A folding drone arm is held out by a cross pin, and that pin is your part. It slides 6 mm, plus 2 mm spare, in level slots 5.2 mm high. The slots are in two aluminium cheeks, 6 mm thick and 13 mm apart.

The arm's tail has two prongs, centred 5 mm to either side of the middle, with a 6 degree ramp that wedges under the pin. In a hard landing the prongs push up with 300 N in all. A spring of 3.6 mm outside diameter pushes the pin into the wedge from one side, at mid-length. It runs on a 2 mm guide rod that must move with the pin. A finger knob goes on each end, held by an M3 screw, and must not rub on the cheek. Dry outdoor use, worked by hand. 400 a year.

The pin is a 4.96 mm round bar, so it slides in the 5.2 mm slots and meets the ramp on a smooth curve. It is 26 mm long against 25 mm over the cheeks; the 0.5 mm standing out at each end keeps the knobs off them.

Bending decides the strength. Each prong gives 150 N, about 4.5 mm from the middle of its cheek, so the moment is 675 N mm. With the cross hole and the flat taken out, about 10.4 mm³ of section is left, and the stress is some 65 MPa. Stainless 303 carries that, resists weather and turns well.

At mid-length a flat 6 mm wide, 1.8 mm from the axis, gives the spring a square seat. A 2.05 mm hole through it takes the guide rod, which is bonded in. Each end is tapped M3 for 6.5 mm, and the drillings stop short of the cross hole. Flat and hole are milled in the same lathe.

CAD program (build123d, mm):

```python
"""Lock pin."""

from build123d import *

PITCH = {2: 0.4, 2.5: 0.45, 3: 0.5}
LEAD_IN = 0.3
RUN_FIT = 0.04
CHEEK_T, CHEEK_GAP = 6, 13
HINGE_W = CHEEK_GAP + 2 * CHEEK_T
PIN_TAP, PIN_DRILL = 6.5, 8.5
LOCK_D = 5
LOCK_R = (LOCK_D - RUN_FIT) / 2
LOCK_L, LOCK_FLAT, FLAT_W = HINGE_W + 1, 1.8, 6
GUIDE_SEAT = 2.05
FOOT = (Align.CENTER, Align.CENTER, Align.MIN)
CUT = Mode.SUBTRACT
X = Vector(1, 0, 0)
Z = Vector(0, 0, 1)


def rod(d, start, along, length, mode=Mode.ADD):
    with Locations(Plane(origin=start, z_dir=along)):
        Cylinder(d / 2, length, align=FOOT, mode=mode)


def bore(d, start, along, depth, lead=0.0, point=0.0):
    """A hole, with a lead-in chamfer and the point of a drill of diameter point."""
    rod(d, start, along, depth, CUT)
    if lead:
        with Locations(Plane(origin=start, z_dir=along)):
            Cone(d / 2 + lead, d / 2, lead, align=FOOT, mode=CUT)
    if point:
        with Locations(Plane(origin=Vector(start) + Vector(along) * depth, z_dir=along)):
            Cone(point / 2, 0, 0.3 * point, align=FOOT, mode=CUT)


def tapped(d, start, along, thread, depth):
    rod(d, start, along, thread, CUT)
    bore(d - PITCH[d], start, along, depth, point=d - PITCH[d])


def block(x0, x1, y0, y1, z0, z1, mode=Mode.ADD):
    with Locations(((x0 + x1) / 2, (y0 + y1) / 2, (z0 + z1) / 2)):
        Box(abs(x1 - x0), abs(y1 - y0), abs(z1 - z0), mode=mode)


with BuildPart() as pin:
    Cylinder(LOCK_R, LOCK_L)
    chamfer(pin.edges().filter_by(GeomType.CIRCLE), LEAD_IN)
    for end in (-1, 1):
        tapped(3, (0, 0, end * LOCK_L / 2), -end * Z, PIN_TAP, PIN_DRILL)
    block(-LOCK_D, -LOCK_FLAT, -LOCK_D, LOCK_D, -FLAT_W / 2, FLAT_W / 2, CUT)
    bore(GUIDE_SEAT, (-LOCK_D, 0, 0), X, 2 * LOCK_D)

result = pin.part
```
